A plastic fuel tank stands on a tray between the two side walls of a slope mower. Walls and tray hold it sideways; this part, one at each wall, stops it from jumping.

Datum: the wall's inner face, midway between two M8 threads that are 56 mm apart in a level row.
- The tank's top lies 27 mm below the threads.
- Its side stands 6 mm from the wall, and its upper edge is rounded with a radius of 26 mm.
- Upward load in a jolt, with a full tank: 500 N on one clamp.
- The tank swells a little with fuel, and must not be cut or dented.
- To change the tank, a mechanic removes the clamp from inside with a socket.

Fuel spills and rain reach it. 200 a year.

An angle does the job: one leg on the wall, one on the tank. Laser-cut and folded once from 4 mm S235, it needs no welding.

The tank's flat top begins only 32 mm from the wall, because of its rounded edge. The lip is 56 mm long, and so rests on 24 mm of flat. The part is 86 mm wide, which spreads the force over the plastic and leaves metal outside both 9 mm screw holes.

The jolt acts about 42 mm from the upright leg, so 500 N makes 21 Nm. The weakest section is the leg across the holes, with 68 mm left: 116 MPa, half of what S235 bears.

The fold's inside radius is 6 mm. Being small and loose, the clamp is tumbled to take off sharp edges, and zinc plated, since fuel and a wrench would soon mark paint.

The part in build123d (millimetres):

```python
"""Tank clamp. Holds the tank down; its origin lies between its screws."""

import math
from build123d import *

UP = (0, 0, 1)
CLEAR = {3: 3.4, 4: 4.5, 5: 5.5, 6: 6.6, 8: 9, 10: 11, 12: 13.5, 16: 17.5}  # clearance hole of each screw
BEND_RADIUS = 1.5  # inside radius of every fold, in thicknesses
DECK_Z = 920
TRAY_T = 4
TANK_CLAMP_Y = 830
TANK_CLAMP_SCREWS = [(TANK_CLAMP_Y + y, DECK_Z + 27) for y in (-28, 28)]
CUT = Mode.SUBTRACT


def outline(corners, mode=Mode.ADD):
    """Adds the face within the corners to the sketch; a corner with a radius is rounded."""
    points, runs = [Vector(c[0], c[1]) for c in corners], []
    for k, corner in enumerate(corners):
        here = points[k]
        back, on = (points[k - 1] - here).normalized(), (points[(k + 1) % len(points)] - here).normalized()
        if len(corner) < 3 or not corner[2]:
            runs.append([here])
            continue
        half = math.radians(back.get_angle(on)) / 2
        reach, sag = corner[2] / math.tan(half), corner[2] / math.sin(half) - corner[2]
        runs.append([here + back * reach, here + (back + on).normalized() * sag, here + on * reach])
    edges = []
    for run, following in zip(runs, runs[1:] + runs[:1]):
        if len(run) == 3:
            edges.append(Edge.make_three_point_arc(*run))
        if (following[0] - run[-1]).length > 1e-6:
            edges.append(Edge.make_line(run[-1], following[0]))
    face = Face(Wire(edges))
    add(face if face.normal_at().Z > 0 else -face, mode=mode)


def folded(line, t):
    """The corners of a folded sheet's section: the line is one face, and the metal lies to its right."""
    points, near, far = [Vector(*p) for p in line], [], []
    ways = [(b - a).normalized() for a, b in zip(points, points[1:])]
    for point, before, after in zip(points, ways[:1] + ways, ways + ways[-1:]):
        turn, inside = before.cross(after).Z, BEND_RADIUS * t
        shift = (before + after).cross(Vector(UP)) * (t / (1 + before.dot(after)))
        radii = (0, 0) if abs(turn) < 1e-9 else (inside, inside + t) if turn > 0 else (inside + t, inside)
        near.append((point.X, point.Y, radii[0]))
        far.append((point.X + shift.X, point.Y + shift.Y, radii[1]))
    return near + far[::-1]


def fold(line, t, plane, span):
    """Adds a folded sheet whose section lies in the plane, from span[0] to span[1] along its normal."""
    with BuildSketch(plane.offset(span[0])) as section:
        outline(folded(line, t))
    extrude(section.sketch, amount=span[1] - span[0])


def rod(d, start, end, mode=Mode.ADD):
    way = Vector(end) - Vector(start)
    add(Solid.make_cylinder(d / 2, way.length, Plane(origin=start, z_dir=way)), mode=mode)


def rod_x(d, x, centre=(0, 0), mode=Mode.ADD):
    rod(d, (x[0], *centre), (x[1], *centre), mode)


def about(centre, size):
    return centre - size / 2, centre + size / 2


foot, pitch = DECK_Z - TANK_CLAMP_SCREWS[0][1], TANK_CLAMP_SCREWS[1][0] - TANK_CLAMP_SCREWS[0][0]
with BuildPart() as part:
    fold([(0, 14), (0, foot), (-56, foot)], TRAY_T, Plane.XZ, about(0, pitch + 30))
    for y in about(0, pitch):
        rod_x(CLEAR[8], (-TRAY_T, 0), (y, 0), CUT)

result = part.part
```
